This is the lid of a fishing drone's battery pack. It also completes the hull's top and carries the pack's four latches.

Heights are above the hull's deck; y runs forward from the well's middle.
- The hull's recess runs from y = -110 to 109.5. The hull is about 112 mm wide there, with a crown of 280 mm radius, 12 mm high in the middle.
- The battery case's rim lies at 6.2 mm. Its groove, 2.3 mm wide and 0.5 mm deep, follows the 79 x 187 mm well. The joint is permanent.
- The cells end at 3.6 mm, under 6 mm of soft foam, and need room to swell.
- Latch axes: x = ±49.5, y = -4.5, knob seats at 10.2 mm; x = 0, y = 102 and -102.5, seats at 12.2 mm.
- Stems are 5 mm thick. Two keys under each knob, 7.2 mm across and 2 mm deep, must stop it after a quarter turn.
- Cams reaching 7 mm swing out at 1 to 3 mm (sides) and 3 to 5 mm (ends), with 60 N each.
- Shut, the cams hook under keepers on the deck, behind the side latches and to the left of the end ones. The keepers begin 4.4 mm from the latch axes and stand 5.45 mm high at the sides, 7.45 mm at the ends.
- It must not feed a cell fire. 2,000 a year.

A lid over lithium cells has to resist flame, so it is moulded in PC-ABS of class V0, with 2 mm walls that continue the hull's crown.

A rib 2 mm wide enters the case's groove with 0.15 mm a side for adhesive. It is up to 4.3 mm high at the ends, where upright flanks would drag in the mould, so they lean by 0.6 degrees like those of the cross ribs; the root is less than 0.1 mm wider than the tip. Three cross ribs reach down to 8.2 mm; they press the foam from 6 to 4.6 mm, and swelling cells can press it further.

At the side latches the crown has fallen to about 7.6 mm, below the knobs' seats. Ears rise there to 10.2 mm. Solid, they would be 4.6 mm thick, over twice the walls, and would sink or hold voids under the knobs' seats. So they are cored from below, round the latches' bores, to a roof of 2 mm and walls of about 2 mm. Each latch turns in a tapered bore, and a pocket round it stops the keys at both ends of the quarter turn.

The cams swing out through notches in the skirt, 24 mm wide at the sides and 14 mm at the ends. Their flanks lean by 3 degrees, so that the mould's halves shut there without scraping. The ears end in upright lands, one of which takes the gate. A shallow recess on top takes a label.

The model, in CadQuery:

```python
"""Battery cover, as it lies in the aircraft: the deck is at Z 164, the well's middle at X 0, Y -17.5, and Y runs forward."""

import math
import cadquery as cq

DRAFT, RIB_DRAFT = 1.0, 0.6
SHUT_OFF = 3  # lean of the steps at which a mould's halves shut on each other
ROOT_R = 0.5
HULL_Z = 113
DECK_Z = 164
TOP_Z = 176
HALF_W, HALF_L, CORNER_R = 60.5, 153, 7
STRAIGHT, PINCH, BOW = 85, 8, 6.5  # the sides run straight, then draw in; the ends are bowed
HULL_ROWS = [(HULL_Z, 59.2, 151.5, 151.5), (145, 57.5, 146.5, 145), (177, 54.8, 136.5, 132)]  # height, half width, tail, nose
CROWN_R = 280
EDGE_R = 2.5
DECK_TAIL, DECK_NOSE = -127.5, 92
WELL_W, WELL_L, WELL_Y, WELL_R, WELL_FLOOR = 79, 187, -17.5, 4, 118
COVER_LOW, COVER_T, FLANGE_Z, FLANGE_T = DECK_Z + 0.4, 2, 168.4, 1.8
CASE_T, CASE_LOW, CASE_COVE_R = 1.8, WELL_FLOOR + 0.4, 1
CELL = (68, 150, 7.9)
CELLS = 6
SWELL = 4.6
LATCH_Z = 174.2
CAM_Z = 165
CAM_T = 2
STEM_D = 5
LATCHES = [(49.5, -22, 0, -90, 1), (-49.5, -22, 0, -90, -1), (0, 84.5, 2, 180, -1), (0, -120, 2, 180, 1)]  # x, y, raised by, heading of the cam, way it opens
KEY_H = 2  # the latch's stop keys


def turned(profile, place):
    """Revolves a list of (radius, height) about the Z of the place."""
    body = cq.Workplane("XZ").polyline(profile).close().revolve(360, (0, 0, 0), (0, 1, 0))
    return cq.Workplane(obj=body.val().moved(place))


def drafted(width, length, corner, height, draft, at):
    """A block on a rectangular foot, rounded if it has a corner radius, that narrows away from the foot."""
    inset = abs(height) * math.tan(math.radians(draft))
    foot = cq.Sketch().rect(width, length)
    end = cq.Sketch().rect(width - 2 * inset, length - 2 * inset)
    if corner:
        foot = foot.vertices().fillet(corner).reset()
        end = end.vertices().fillet(corner - inset).reset()
    return cq.Workplane("XY", origin=at).placeSketch(foot, end.moved(cq.Location((0, 0, height)))).loft()


def notch_outline(width, top, depth):
    """A notch that is open below, that wide at its top."""
    foot = width / 2 + depth * math.tan(math.radians(SHUT_OFF))
    return [(-foot, top - depth), (foot, top - depth), (width / 2, top), (-width / 2, top)]


def latch_place(latch):
    """On a latch's axis, X toward its keeper."""
    x, y, raised, heading, _ = latch
    return cq.Location((x, y, raised), (0, 0, 1), heading)


def shoulder(end):
    """How far the side has drawn in, and run on, midway along its arc toward an end."""
    rise = end - BOW - STRAIGHT
    radius = (PINCH**2 + rise**2) / (2 * PINCH)
    turn = math.asin(rise / radius) / 2
    return radius * (1 - math.cos(turn)), radius * math.sin(turn)


def plan(half, tail, nose, corner):
    """The hull's outline from above."""
    nose_in, nose_on = shoulder(nose)
    tail_in, tail_on = shoulder(tail)
    outline = (
        cq.Workplane("XY")
        .moveTo(half, -STRAIGHT)
        .lineTo(half, STRAIGHT)
        .threePointArc((half - nose_in, STRAIGHT + nose_on), (half - PINCH, nose - BOW))
        .threePointArc((0, nose), (PINCH - half, nose - BOW))
        .threePointArc((nose_in - half, STRAIGHT + nose_on), (-half, STRAIGHT))
        .lineTo(-half, -STRAIGHT)
        .threePointArc((tail_in - half, -STRAIGHT - tail_on), (PINCH - half, BOW - tail))
        .threePointArc((0, -tail), (half - PINCH, BOW - tail))
        .threePointArc((half - tail_in, -STRAIGHT - tail_on), (half, -STRAIGHT))
        .close()
    )
    face = cq.Face.makeFromWires(outline.val())
    return face.fillet2D(corner, [v for v in face.Vertices() if abs(v.Y) > STRAIGHT + 1]).outerWire()


def crown(inset):
    """The long cylinder whose top is the hull's crown, or lies so far below it."""
    return cq.Workplane("XZ", origin=(0, 1.5 * HALF_L, TOP_Z - CROWN_R)).circle(CROWN_R - inset).extrude(3 * HALF_L)


def skin(inset=0.0):
    """The hull's outer form under its crowned top, or the room that lies so far inside it."""
    rows = [
        plan(half - inset, tail - 1.1 * inset, nose - 1.1 * inset, CORNER_R - 1 - inset).moved(cq.Location((0, 0, z)))
        for z, half, tail, nose in HULL_ROWS
    ]
    form = cq.Workplane(obj=cq.Solid.makeLoft(rows)).intersect(crown(inset))
    if not inset:
        form = form.faces(">Z").edges().fillet(EDGE_R)
    return form


LID_GROOVE = 0.5
CASE_FLOOR = CASE_LOW + CASE_T
EAR_LOW, EAR_L, END_NOTCH = 169.6, 24, 14
EAR_EDGE = 58.2  # the ears' feet end in an upright land, which takes the gate


def well_block(grown, z, draft):
    return drafted(WELL_W + 2 * grown, WELL_L + 2 * grown, WELL_R + grown, 8, draft, (0, WELL_Y, z))


def lid_rib(z):
    """The cover's rib, which is bonded into the groove of the case with methacrylate."""
    return well_block(1.4, z, -RIB_DRAFT).cut(well_block(-0.6, z, RIB_DRAFT))


def cover_block(inset):
    length = DECK_NOSE - DECK_TAIL - 0.6 - 2 * inset
    return drafted(2 * HALF_W, length, 0, 20, RIB_DRAFT, (0, (DECK_TAIL + DECK_NOSE) / 2, COVER_LOW))


def cam_notches(start=4, low=COVER_LOW - 1):
    """The notches in the cover's skirt that the cams swing through: beside the side latches, and from that far beyond the end ones."""
    sides = [(cq.Plane((x, y, 0), (0, math.copysign(1, x), 0), (math.copysign(1, x), 0, 0)), EAR_L, EAR_LOW) for x, y, *_ in LATCHES[:2]]
    ends = [(cq.Plane((x, y + math.copysign(start, y), 0), (-math.copysign(1, y), 0, 0), (0, math.copysign(1, y), 0)), END_NOTCH, EAR_LOW + 0.2) for x, y, *_ in LATCHES[2:]]
    return [cq.Workplane(plane).polyline(notch_outline(width, top, top - low)).close().extrude(30) for plane, width, top in sides + ends]


room = skin(COVER_T).intersect(cover_block(COVER_T))
room = room.edges().filter(lambda edge: edge.Center().z > COVER_LOW + 1).fillet(CASE_COVE_R)
room = room.cut(lid_rib(FLANGE_Z + FLANGE_T - LID_GROOVE))
room = room.edges().filter(lambda edge: edge.BoundingBox().zmin > FLANGE_Z + FLANGE_T).fillet(ROOT_R)
for y in (-46, 0, 46):
    room = room.cut(drafted(WELL_W, 1.2, 0, 8, -RIB_DRAFT, (0, WELL_Y + y, CASE_FLOOR + CELLS * CELL[2] + SWELL)))

cover = skin().intersect(cover_block(0)).cut(room)
for notch in cam_notches():
    cover = cover.cut(notch)

for x, y, *_ in LATCHES[:2]:  # ears, over the side notches
    ear_x = math.copysign(51.5, x)
    cover = cover.union(drafted(14, EAR_L, 3, LATCH_Z - EAR_LOW, 12, (ear_x, y, EAR_LOW)))
    # hollows the ear from below, round the latch's bore, to the cover's own wall
    core = (
        drafted(14 - 2 * COVER_T, EAR_L - 2 * COVER_T, 1.5, LATCH_Z - COVER_T - EAR_LOW + 0.2, 12, (ear_x, y, EAR_LOW - 0.2))
        .faces(">Z")
        .edges()
        .fillet(ROOT_R)
        .cut(turned([(0, EAR_LOW - 1), (4.9, EAR_LOW - 1), (5, LATCH_Z), (0, LATCH_Z)], cq.Location((x, y, 0))))
    )
    cover = cover.cut(core)

cover = cover.intersect(cq.Workplane("XY").box(2 * EAR_EDGE, 2 * HALF_L, 3 * TOP_Z))

# the quarter turn of the latch's keys
quarter = cq.Workplane("XY", origin=(0, 0, LATCH_Z)).center(-0.8, -0.8).rect(6, 6, centered=False).extrude(-KEY_H - 0.2)
keys = quarter.union(quarter.rotate((0, 0, 0), (0, 0, 1), 180)).intersect(
    cq.Workplane("XY", origin=(0, 0, LATCH_Z)).circle(3.9).extrude(-KEY_H - 0.2)
)

for latch in LATCHES:
    place = latch_place(latch)
    cover = cover.union(
        turned([(0, CAM_Z + CAM_T + 0.2), (3.9, CAM_Z + CAM_T + 0.2), (4.05, LATCH_Z - KEY_H - 1.6), (4.8, LATCH_Z - KEY_H - 1.6), (4.7, LATCH_Z), (0, LATCH_Z)], place)
    )
    cover = cover.cut(turned([(0, CAM_Z), (STEM_D / 2 + 0.15, CAM_Z), (STEM_D / 2 + 0.25, LATCH_Z), (0, LATCH_Z)], place))
    turn = cq.Location((0, 0, 0), (0, 0, 1), 45 * latch[4] - 45)
    cover = cover.cut(cq.Workplane(obj=keys.val().moved(place * turn)))

# recess for the label
recess = drafted(78, 84, 4, -8, DRAFT, (0, WELL_Y + 45, TOP_Z + 1)).cut(crown(0.4))
cover = cover.cut(recess)

result = cover
```
